- Covers one open slot in the front of an aluminium frame rail, so that dust and fibre do not collect there.
- The slot's mouth is 8.2 wide between lips 2 thick. Behind them it widens to 16.5 and is 9.25 deep.
- The rail is 500 long between two side rails; a bracket covers 80 of the slot at each end.
- It must go in by hand, without tools, and stay put when wiped.
- No load beyond wiping. Indoor air.
- Quantity: 80 a year.

Between the two brackets 500 − 2 × 80 = 340 mm of slot stay open, and that is the strip's length. It is sawn from polypropylene strip of constant section, which is flexible enough to snap in.

The face is 10.5 wide, so it overlaps the 8.2 mouth by more than 1 mm a side and hides the slot's edges. It stands only 0.8 above the rail, with sloped edges that a cloth slides over.

Two legs, 1 mm thick, reach 5 mm into the slot. Their tips are 7.8 apart outside, so they enter freely. Just behind the 2 mm lips they widen to 9.0, and these 0.4 mm barbs hold the strip. The slope from barb to tip squeezes the legs together as the strip is pressed in.

CAD program (build123d, mm):

```python
"""Middle strip."""

from functools import cache
from build123d import *

UP = (0, 0, 1)
RIGHT = (1, 0, 0)
BACK = (0, 1, 0)
SLOT_LIP = 2
SLOT_MOUTH, STRIP_FACE = 8.2, 10.5
STRIP_LEG = (1, 5)
STRIP_BARB = 0.4
SPAN = 500
BRACKET_LEG = 80


def mirrored(points):
    """A whole outline from its right half."""
    return [*points, *[(-p[0], *p[1:]) for p in reversed(points)]]


def outline(points, plane=Plane.XY):
    """A closed sketch; a third number rounds that corner."""
    with BuildSketch(plane) as sketch:
        with BuildLine():
            Polyline(*[p[:2] for p in points], close=True)
        make_face()
        for u, v, radius in [p for p in points if len(p) == 3]:
            fillet(sketch.vertices().sort_by_distance((u, v, 0))[0], radius)
    return sketch.sketch


def prism(points, axis, span, mode=Mode.ADD):
    """Extrudes an outline along x (drawn in y, z), y (in x, z) or z (in x, y)."""
    low, high = sorted(span)
    plane, way = {"x": (Plane.YZ.offset(low), RIGHT), "y": (Plane.XZ.offset(-low), BACK), "z": (Plane.XY.offset(low), UP)}[axis]
    extrude(outline(points, plane), high - low, dir=way, mode=mode)


@cache
def slot_strip(length):
    """A cover strip along z that snaps into a slot under y = 0."""
    mouth, (t, depth) = SLOT_MOUTH / 2, STRIP_LEG
    leg = [(mouth, 0), (mouth, -SLOT_LIP), (mouth + STRIP_BARB, -SLOT_LIP), (mouth - 0.2, -depth), (mouth - t, -depth), (mouth - t, -0.2)]
    with BuildPart() as piece:
        prism(mirrored([(mouth + STRIP_BARB, t - 0.2), (STRIP_FACE / 2, 0), *leg]), "z", (0, length))
    return piece.part


result = slot_strip(SPAN - 2 * BRACKET_LEG)
```
